Grease at up to 35 bar leaves a pump through the nylon wall of its tank, and this fitting carries it across without turning in the wall or letting the tank leak; 2,000 a year, -10 to 80 °C, splashes. Outside, the wall has a hexagonal pocket 17.2 mm across flats and 1.5 deep; from the pocket's floor a 14.1 mm hole runs 2.5 mm inward, its first 1.2 mm flared, with an 11.5 x 1.5 mm O-ring in it, a 2.5 mm washer behind and an M14x1.5 nut 7 mm high, tightened to 2.5 N m. The inner end takes an M8x1 push-in fitting with a 6 mm stud, for 6 x 3 mm tube, and the outer end offers an M12x1 female port to a customer's tube nut or to an adapter that enters 7 mm and seals on a copper ring of 12.2 x 15.5 mm.

Brass C360 turns and taps easily, and 17 mm hexagon bar gives the key for the wall's pocket without milling. The fitting is nickel plated. The hexagon is 6 mm high: 1.5 mm sits in the pocket, with its corners left full there, and the rest takes a spanner.

The 14 mm stud passes 2.5 mm of wall, the washer and the nut, with 2 mm to spare. Its thread relief, 11.75 mm across, doubles as the O-ring's groove and squeezes the ring by 1.5 - 1.175 = 0.325 mm, or 22%. A plain step 0.6 mm long under the hexagon keeps the middle of the ring at least 1.35 mm deep, past the flare.

The outer body is 15 mm across. Round the M12 port that leaves 1.5 mm of wall, which sees 3.5 x 12 / (2 x 1.5) = 14 MPa at 35 bar. Its edge has only a 0.2 mm chamfer, so the copper ring keeps a seat 14.6 mm across. A 4 mm passage joins the ports, wider than the tube's 3 mm bore.

The part in build123d (millimetres):

```python
"""Outlet bulkhead."""

from collections import namedtuple
from math import cos, radians, tan
from build123d import *

UP, DOWN = (Align.CENTER, Align.CENTER, Align.MIN), (Align.CENTER, Align.CENTER, Align.MAX)
CUT = Mode.SUBTRACT
POINT = tan(radians(31))  # length of a drill's point for each mm of its radius
Thread = namedtuple("Thread", "d pitch core taper", defaults=[None])
M14X15 = Thread(14, 1.5, 12.5)
M8X1, M10X1, M12X1, M14X1 = (Thread(d, 1, d - 1) for d in (8, 10, 12, 14))
TAP_ROOM = 2  # drilled beyond the thread of a port
PUSH_PORT = 8
Fitting = namedtuple("Fitting", "male stud across length female depth way")
BULKHEAD, BULKHEAD_HEX, BULKHEAD_COLLAR, BULKHEAD_EDGE = Fitting(M14X15, 14, 15, 13, M12X1, 8.5, 4), 17, 6, 0.2
SEAL_STEP = 0.6  # a step under the hexagon keeps the O-ring beyond the flare of the wall's hole


def turned(outline):
    """A solid of revolution about z, from (radius, z) points."""
    with BuildPart() as solid:
        with BuildSketch(Plane.XZ):
            Polygon(*outline, align=None)
        revolve(axis=Axis.Z)
    return solid.part


def hex_outline(flats, low, high):
    """What the lathe leaves of a hexagon: its corners, chamfered at 30 degrees."""
    land, corner = flats / 2 - 0.2, flats / 2 / cos(radians(30)) + 0.1
    rise = (corner - land) * tan(radians(30))
    return [(land, low), (corner, low + rise), (corner, high - rise), (land, high)]


def hexagon(flats, low, high):
    with BuildPart() as solid:
        with BuildSketch(Plane.XY.offset(low)):
            RegularPolygon(flats / 2, 6, major_radius=False)
        extrude(amount=high - low)
        add(turned([(0, low), *hex_outline(flats, low, high), (0, high)]), mode=Mode.INTERSECT)
    return solid.part


def relief(thread):
    """Radius and width of the groove in which a thread runs out."""
    return thread.d / 2 - 0.75 * thread.pitch, max(1.5, 1.6 * thread.pitch)


def stud(thread, length):
    """A male thread that hangs from z = 0, with its chamfer and relief."""
    r, (root, width) = thread.d / 2, relief(thread)
    return turned([(0, -length), (root, -length), (r, r - root - length), (r, -width), (root, -width), (root, 0), (0, 0)])


def drilled(d, depth):
    """A hole down from z = 0 that ends in the drill's point."""
    return turned([(0, 0), (d / 2, 0), (d / 2, -depth), (0, -depth - POINT * d / 2)])


def port(thread, depth):
    return drilled(thread.core, depth + TAP_ROOM) + Solid.make_cylinder(thread.d / 2, depth, Plane.XY.offset(-depth))


def fitting(size, body, step=0):
    """A body with a stud below, a port above and a passage between them; the stud starts step under z = 0."""
    with BuildPart() as piece:
        add(body)
        add(Pos(0, 0, -step) * stud(size.male, size.stud - step))
        add(Pos(0, 0, size.length) * port(size.female, size.depth), mode=CUT)
        Hole(size.way / 2)
    return piece.part


def barrel(size, edge=0.5):
    with BuildPart() as body:
        Cylinder(size.across / 2, size.length, align=UP)
        chamfer(body.edges().filter_by(GeomType.CIRCLE), edge)
    return body.part


with BuildPart() as bulkhead:  # outlet port M12x1, for the nut of a 6 mm tube
    collar = hexagon(BULKHEAD_HEX, -BULKHEAD_COLLAR, BULKHEAD_COLLAR).split(Plane.XY)  # its corners stay full where they key into the wall
    step = Cylinder(BULKHEAD.male.d / 2, SEAL_STEP, align=DOWN, mode=Mode.PRIVATE)
    add(fitting(BULKHEAD, barrel(BULKHEAD, BULKHEAD_EDGE) + collar + step, SEAL_STEP))
    add(Location((0, 0, -BULKHEAD.stud), (180, 0, 0)) * port(M8X1, PUSH_PORT), mode=CUT)

result = bulkhead.part
```
